One bracket carries six forward sensors of a robot behind its front cover. x from the middle, y backward from the bracket's front face, z from the floor.
- Base plate: top at z = 36, M4 from below at (±30, 16).
- Three sensor modules on the front face, at x ±114, z 104 and x 0, z 130. M3 screws 13 mm above and below each; sockets 13 by 7 mm point back.
- Depth camera, 90 mm wide: seat at z = 165, M3 from below at (±22.5, 15).
- Two floor sensors, 26 by 9 mm, aimed 30° down: backs centred at x ±97, y −4.4, z 183.5, M3 at ±8.5 mm.
- Two cover tongues, 10 by 6 mm, enter at x ±56, z 106 and centre the cover. They may push with 20 N; the face may yield 0.5 mm.
- Width available: 300 mm.
- Front caster wheels swing 62 mm round x ±135, y 61, up to z = 75.
- 150 a year.

All these seats are flat faces at fixed angles, so one folded sheet can hold them in true relation. I use DC01, laser cut, folded and powder coated.

The main face is 276 mm wide. From it a foot turns back onto the base plate, a 100 mm wide shelf turns back under the camera, and two tabs lean forward to aim the floor sensors.

Stiffness sets the thickness. A tongue pushing 20 N, 70 mm above the foot, bends the 90 mm wide stem by 0.18 mm in 2 mm steel. The foot bends too, over the 16 mm to its screws, and adds 20 × 70 × 16 × 70 / (210,000 × 60) = 0.12 mm. The tongue sits 56 mm off the middle, so it also twists the 48 mm high stem, which adds at most 20 × 56 × 48 × 56 / (80,000 × 240) = 0.16 mm. That makes 0.46 mm of the 0.5 mm allowed. In 1.5 mm steel it would be about 1.1 mm.

One tongue gets a window with 0.3 mm of play. The other gets a slot 2 mm wider than itself, so their spacing can't bind. Powder, about 0.07 mm on each edge, would take half of the 0.3 mm, so both openings are masked for coating. Windows of 16 by 10 mm clear the sockets, and the foot takes pressed-in M4 nuts.

The part in FreeCAD (millimetres):

```python
"""Sensor bracket. A shelf for the depth camera, and two tabs that lean forward and aim the floor sensors down.

Here y runs from the robot's middle, so the bracket's front face lies at y = -229."""

import math
import FreeCAD as App
import Part
from FreeCAD import Vector

X, Y, Z = Vector(1, 0, 0), Vector(0, 1, 0), Vector(0, 0, 1)
SIDES = (1, -1)
CLEAR = {3: 3.4, 4: 4.5, 5: 5.5, 6: 6.6, 8: 9}  # ISO 273 medium
CLINCH_HOLE = {3: 4.2, 4: 5.4, 6: 8.7}


def both(*spots):
    return [(s * x, y) for x, y in spots for s in SIDES]


def tan(angle):
    return math.tan(math.radians(angle))


WINDOW_Z = 176
CLIFF_X = 97
PORT_Z = 130
SONAR_X = 114
SONAR_Z = 104
TONGUE = (10, 6)
TONGUE_X = 56
TONGUE_Z = 106
TONGUE_PLAY = 0.3
BOTTOM_Z = 33
BOTTOM_T = 3
BED = BOTTOM_Z + BOTTOM_T
BRACKET_T, BRACKET_R, BRACKET_FOOT = 2, 2, 26
SENSOR_Y, SENSOR_W, SENSOR_LOW, STEM_W = -229, 276, 84, 90
CAMERA = (90, 25, 22)
SENSOR_SHELF = WINDOW_Z - CAMERA[2] / 2
SHELF_SCREW_Y = SENSOR_Y + 15
CAMERA_SCREW_X = 22.5
CAMERA_SHELF_W = 100
MODULE_SCREW = 13
MODULES = [*both((SONAR_X, SONAR_Z)), (0, PORT_Z)]
CLIFF, CLIFF_SCREW_X, CLIFF_DIP, CLIFF_SKIN_Y = (26, 9, 4), 8.5, 30, -246.4
CLIFF_BEAM, CLIFF_BACK, CLIFF_TAB = App.Rotation(X, CLIFF_DIP).multVec(Y * -1), 15, 5
CLIFF_SEATS = [Vector(x, CLIFF_SKIN_Y, WINDOW_Z) - CLIFF_BEAM * CLIFF_BACK for x in (CLIFF_X, -CLIFF_X)]
FOOT_SCREWS = both((30, SENSOR_Y + 16))


def holes(d, spots, along, depth):
    return [Part.makeCylinder(d / 2, depth, p, along) for p in spots]


def level(spots, z):
    return [Vector(x, y, z) for x, y in spots]


def upright(spots, y):
    return [Vector(x, y, z) for x, z in spots]


def windows(spots, size, r):
    """Cutters with rounded corners, through the upright plate."""
    cutters = []
    for x, z in spots:
        box = Part.makeBox(size[0], BRACKET_T, size[1], Vector(x - size[0] / 2, SENSOR_Y, z - size[1] / 2))
        cutters.append(box.makeFillet(r, [e for e in box.Edges if e.BoundBox.YLength > BRACKET_T / 2]))
    return cutters


def rounded_path(points, r, left=0):
    """The points of a line, an arc and a line along a bent path, set off to its left."""
    start, corner, end = points
    a, b = (corner - start).normalize(), (end - corner).normalize()
    hand = math.copysign(1, a.cross(b).x)
    centre = corner - a * (r * math.tan(a.getAngle(b) / 2)) + X.cross(a) * (hand * r)
    arc = [centre + X.cross(w) * (left - hand * r) for w in (a, (a + b).normalize(), b)]
    return [start + X.cross(a) * left, *arc, end + X.cross(b) * left]


def fold(points, span, t, r):
    """Folded sheet: t thick to the left of the (y, z) points, inside radius r, between two levels of x."""
    p = [Vector(span[0], y, z) for y, z in points]
    radius = r + t * ((p[1] - p[0]).cross(p[2] - p[1]).x > 0)
    near, far = rounded_path(p, radius), rounded_path(p, radius, t)[::-1]
    edges = []
    for side, other in ((near, far), (far, near)):
        edges += [
            Part.LineSegment(side[0], side[1]).toShape(),
            Part.Arc(*side[1:4]).toShape(),
            Part.LineSegment(side[3], side[4]).toShape(),
            Part.LineSegment(side[4], other[0]).toShape(),
        ]
    return Part.Face(Part.Wire(edges)).extrude(X * (span[1] - span[0]))


MODULE_SCREWS = [(x, z + k * MODULE_SCREW) for x, z in MODULES for k in SIDES]
CAMERA_SCREWS = both((CAMERA_SCREW_X, SHELF_SCREW_Y))
CLIFF_SCREWS = [seat + X * (s * CLIFF_SCREW_X) - CLIFF_BEAM * BRACKET_T for seat in CLIFF_SEATS for s in SIDES]

back, shoulder, seat = SENSOR_Y + BRACKET_FOOT, SENSOR_SHELF - 8, CLIFF_SEATS[0]
root, tip = seat.z - (SENSOR_Y - seat.y) / tan(CLIFF_DIP), seat + CLIFF_BEAM.cross(X) * CLIFF_TAB

plate = Part.makeBox(SENSOR_W, BRACKET_T, shoulder - SENSOR_LOW, Vector(-SENSOR_W / 2, SENSOR_Y, SENSOR_LOW))
folds = [fold([(back, SENSOR_SHELF), (SENSOR_Y, SENSOR_SHELF), (SENSOR_Y, shoulder)], (-CAMERA_SHELF_W / 2, CAMERA_SHELF_W / 2), BRACKET_T, BRACKET_R)]
for x in (CLIFF_X, -CLIFF_X):
    folds.append(fold([(tip.y, tip.z), (SENSOR_Y, root), (SENSOR_Y, shoulder)], (x - CLIFF[0] / 2, x + CLIFF[0] / 2), BRACKET_T, BRACKET_R))
folds.append(fold([(SENSOR_Y, SENSOR_LOW), (SENSOR_Y, BED), (back, BED)], (-STEM_W / 2, STEM_W / 2), BRACKET_T, BRACKET_R))
bracket = plate.multiFuse(folds).removeSplitter()

cutters = windows(MODULES, (16, 10), 2)
for x, play in ((TONGUE_X, TONGUE_PLAY), (-TONGUE_X, 2)):  # a window and a slot for the cover's tongues
    cutters += windows([(x, TONGUE_Z)], (TONGUE[0] + play, TONGUE[1] + TONGUE_PLAY), 0.2)
cutters += holes(CLEAR[3], upright(MODULE_SCREWS, SENSOR_Y), Y, BRACKET_T)
cutters += holes(CLEAR[3], level(CAMERA_SCREWS, SENSOR_SHELF), Z * -1, BRACKET_T)
cutters += holes(CLEAR[3], CLIFF_SCREWS, CLIFF_BEAM, BRACKET_T)
cutters += holes(CLINCH_HOLE[4], level(FOOT_SCREWS, BED), Z, BRACKET_T)

result = bracket.cut(cutters)
Part.show(result)
```
